A hobby robot's wheels must come off by hand, yet turn exactly with their motors, because the software counts motor steps. This part joins wheel to motor shaft. Sizes run along the shaft from the wheel disc's inner face, positive outward.

- The shaft is 4.98 mm in diameter, with a flat 2 mm from its axis. It ends at +15 mm.
- The motor's 22 mm pilot ends at -5 mm and must not be touched.
- The wheel disc has a hexagonal pocket, 14.49 mm across flats and 2.5 mm deep, and an 8.4 mm bore beyond it.
- A hand-turned cap clamps the disc. Its M8 x 1 thread lies between +5 and +10 mm.
- Torque is 0.11 N m at most, in both directions.
- The wheel carries up to 110 N.
- Two are needed a year.

The pocket all but names the stock: 9/16 inch brass hexagon bar is 14.287 mm across flats and enters with 0.2 mm of play. The bar's own flats drive the wheel, so only the shoulder, thread and bore are turned. They are cut in one chucking, which keeps thread and bore in line.

The hexagon runs from -4.5 to +2.5 mm. That fills the pocket and stays 0.5 mm off the motor's pilot. Its end face is the shoulder against which the cap clamps the disc.

Beyond it, M8 x 1 runs out to 14 mm, past the cap's thread, after a 2 mm relief of 6.7 mm diameter. The relief leaves 0.85 mm of wall round the 5 mm bore.

An M3 set screw, 5 mm long, goes through one flat at -1.7 mm onto the shaft's flat. Its outer end comes 7 mm from the axis, just inside the hexagon. The bore has a small lead-in for the shaft.

The model, in CadQuery:

```python
"""Hub. The disc's inner face lies on z = 0, and the hexagon reaches into it."""

import math

import cadquery as cq

M3 = 3
HUB_AF = 14.287
HUB_SEAT = 2.5
COLLAR_T = 4.5
HUB_THREAD = 8
HUB_L = 14
HUB_BORE = 5
HUB_RELIEF_D = 6.7
HUB_RELIEF = 2
HUB_CHAMFER = 0.7
SET_SCREW_Z = -1.7
LEAD_IN = 0.3


def half_section(*points):
    """The section of a round piece, as (radius, z) corners."""
    return cq.Workplane("XZ").polyline(points).close()


thread = HUB_THREAD / 2
spigot = half_section(
    (0, HUB_SEAT), (HUB_RELIEF_D / 2, HUB_SEAT), (HUB_RELIEF_D / 2, HUB_SEAT + HUB_RELIEF), (thread, HUB_SEAT + HUB_RELIEF),
    (thread, HUB_L - HUB_CHAMFER), (thread - HUB_CHAMFER, HUB_L), (0, HUB_L),
).revolve(360, (0, 0, 0), (0, 1, 0))

hub = (
    cq.Workplane("XY", origin=(0, 0, -COLLAR_T))
    .polygon(6, HUB_AF / math.cos(math.radians(30)))
    .extrude(COLLAR_T + HUB_SEAT)
    .union(spigot)
    .faces("<Z").workplane(origin=(0, 0, 0))
    .cskHole(HUB_BORE, HUB_BORE + 2 * LEAD_IN, 90)
    .faces(">Y").workplane(origin=(0, 0, SET_SCREW_Z))
    .hole(M3, HUB_AF / 2)
)

result = hub
```
